We need the lower cross-piece at the back of a welded, floor-standing machine cabinet. It joins two rear posts whose facing flanges are 900 mm apart and 45 mm deep. Datum: middle of the span, at the cabinet's underside.

Two plates for castors are welded underneath; the castors are centred 324 mm to either side of the datum. When the cabinet rocks on two castors, one of them pushes up with 1,000 N. The floor sheet lies 45 mm above the datum and overlaps the inner edge by 8 mm; a narrow bar for the rear panel's screws stands on top as well. The machine stands in a dry workshop. 200 a year.

The piece is a beam with welds above, below and at both ends, so a closed section with flat faces suits it: 45 x 45 x 2 mm square tube in S235. The 45 mm fills the depth of the post flanges and brings the floor to its height.

The castor pushes up 126 mm from the nearer post. Taking that as a cantilever, 1,000 N x 126 mm on a section modulus of about 4,600 mm³ gives 27 MPa, far below the 235 MPa at which the steel yields. The section is set by its neighbours and by weldable wall, not by strength.

Everything joins by welding, so there are no holes. The tube is sawn square to 900 mm and butts against both flanges. It is powder coated with the finished frame.

The model, in build123d:

```python
"""Rear rail, about the middle of its section, which lies 22.5 above the datum."""

from build123d import *

def pm(half, middle=0):
    """The two values that lie half to each side of middle."""
    return (middle - half, middle + half)


OPENING = 450  # half the width between the posts
TUBE, TUBE_WALL, TUBE_R = 45, 2, 3
CUT = Mode.SUBTRACT
WAYS = {"+x": (1, 0, 0), "-x": (-1, 0, 0), "+y": (0, 1, 0), "-y": (0, -1, 0), "+z": (0, 0, 1), "-z": (0, 0, -1)}


def rounded(a, b, radius):
    with BuildSketch() as sketch:
        with Locations((sum(a) / 2, sum(b) / 2)):
            RectangleRounded(abs(a[1] - a[0]), abs(b[1] - b[0]), radius)
    return sketch.sketch


def prism(axis, span, sketch, mode=Mode.ADD):
    """Extrudes a sketch, drawn in the two other coordinates, over span along an axis."""
    low = min(span)
    plane = {"x": Plane.YZ.offset(low), "y": Plane.XZ.offset(-low), "z": Plane.XY.offset(low)}[axis]
    extrude(plane * sketch, amount=max(span) - low, dir=WAYS["+" + axis], mode=mode)


def tube(axis, span, w=TUBE, h=TUBE, wall=TUBE_WALL, radius=TUBE_R):
    prism(axis, span, rounded(pm(w / 2), pm(h / 2), radius))
    prism(axis, span, rounded(pm(w / 2 - wall), pm(h / 2 - wall), radius - wall), CUT)


with BuildPart() as rail:
    tube("x", pm(OPENING))

result = rail.part
```
